This worm sits on the down-pointing shaft of a small 3 V motor and drives an acetal gear of 42 teeth, module 0.5 and 20° pressure angle, 42 motor turns to one. From the motor's face downwards, a mounting plate fills the first 1.6 mm, the gear's centre lies at 9.9 mm, the shaft ends at 11.8 mm and the floor is at 23.2 mm. The gear's axis is 12.6 mm from the shaft's and square to it. The shaft is 2 mm across with a 0.3 mm end chamfer and a knurled end. A learner pushes the worm on by hand, and it must find its height without measuring. It runs dry at 3,600 rpm; at stall it bears 3.5 mN m and 5.6 N along the shaft, away from the motor. The yearly need is 200,000.

A ratio of 42 on 42 teeth means one start, with a lead of π × 0.5 = 1.57 mm. The gear's pitch radius is 10.5 mm, so a worm of 2 mm pitch radius and 5 mm outside diameter fits the 12.6 mm centres with 0.1 mm to spare. The thread is thinned by 0.06 mm for backlash.

PA6 runs dry against acetal. The worm is moulded in one piece between mould halves that part along its axis, with a core pin from each end.

It is 10 mm long, from 3.3 to 13.3 mm below the motor's face, which leaves 1.7 mm to the plate. The thread reaches well past the gear's centre on both sides.

The 1.9 mm bore grips about 8 mm of shaft and leaves 0.55 mm of wall under the thread. Inside, a cone meets the shaft's chamfer and sets the height. A 1.2 mm hole below it lets the air out during pushing.

The part in build123d (millimetres):

```python
"""Worm. Z points up, toward the motor; z = 0 is the worm's middle, 8.3 below the motor's face. BOARD_TOP and the names ending in _Z are heights above the floor."""

from math import pi, radians, tan
from build123d import *

TYRE_BORE = 21.8
TYRE_CORD = 2.4
SHAFT_D = 2
PUSH_BORE = SHAFT_D - 0.1  # the usual bore of plastic gears for a 2 mm shaft; a fine straight knurl on the axle or the motor's shaft, 2.06 over its crests, takes the torque
LEAD_IN = 0.3
AXLE_Z = TYRE_BORE / 2 + TYRE_CORD
SLEEVE_RISE = 6.3
SPACER_T = 2
MODULE, PRESSURE_ANGLE = 0.5, 20
THINNING = 0.06  # off the gear's teeth and off the worm's thread, for backlash and for straight teeth on a 7 degree lead
WORM_D, WORM_ROOT_D, WORM_L, WORM_VENT = 5, 3, 10, 1.2  # one start, right hand
WORM_LEAD, WORM_PITCH_R = pi * MODULE, WORM_D / 2 - MODULE
WORM_Z = AXLE_Z + WORM_LEAD
BOARD_T = 1.6
BOARD_Z = AXLE_Z + SLEEVE_RISE + SPACER_T
BOARD_TOP = BOARD_Z + BOARD_T
SHAFT_OUT = 11.8


def turned(points):
    """Revolves an outline of (radius, z) about Z."""
    with BuildSketch(Plane.XZ, mode=Mode.PRIVATE) as half:
        Polygon(*points, align=None)
    return Solid.revolve(half.sketch.face(), 360, Axis.Z)


def push_bore(mouth, *rest):
    """The bore of a piece that is pushed on a shaft: a lead-in at z = mouth, then the (radius, z) of the rest."""
    r, way = PUSH_BORE / 2, 1 if rest[-1][1] > mouth else -1
    return turned([(0, mouth), (r + LEAD_IN / 2, mouth), (r, mouth + way * LEAD_IN), *rest, (0, rest[-1][1])])


def worm_groove():
    """One turn of the groove, starting on +X at z = 0."""
    slope = tan(radians(PRESSURE_ANGLE))
    inner, outer = [(r, WORM_LEAD / 4 + THINNING / 2 + (r - WORM_PITCH_R) * slope) for r in (WORM_ROOT_D / 2, WORM_D / 2 + 0.1)]
    with BuildPart() as groove:
        with BuildLine() as path:
            Helix(WORM_LEAD, WORM_LEAD, WORM_PITCH_R)
        with BuildSketch(Plane.XZ):
            Polygon((inner[0], -inner[1]), (outer[0], -outer[1]), outer, inner, align=None)
        sweep(path=path.line, is_frenet=True)
    return groove.part


def worm_seat(r):
    """Radius and z on the cone that the pointed end of the motor's shaft stops against."""
    return r, BOARD_TOP - SHAFT_OUT - WORM_Z + r - (SHAFT_D / 2 - LEAD_IN)


def worm_bore():
    return push_bore(WORM_L / 2, worm_seat(PUSH_BORE / 2), worm_seat(WORM_VENT / 2), (WORM_VENT / 2, -WORM_L / 2))


r, end, edge = WORM_D / 2, WORM_L / 2, 0.6
blank = turned([(0, -end), (r - edge, -end), (r, edge - end), (r, end - edge), (r - edge, end), (0, end)])
groove, bore = worm_groove(), worm_bore()
with BuildPart() as worm:
    add(blank, rotation=(0, 0, 45))
    for turn in range(-4, 4):
        with Locations((0, 0, turn * WORM_LEAD)):
            add(groove, mode=Mode.SUBTRACT)
    add(bore, mode=Mode.SUBTRACT)

result = worm.part
```
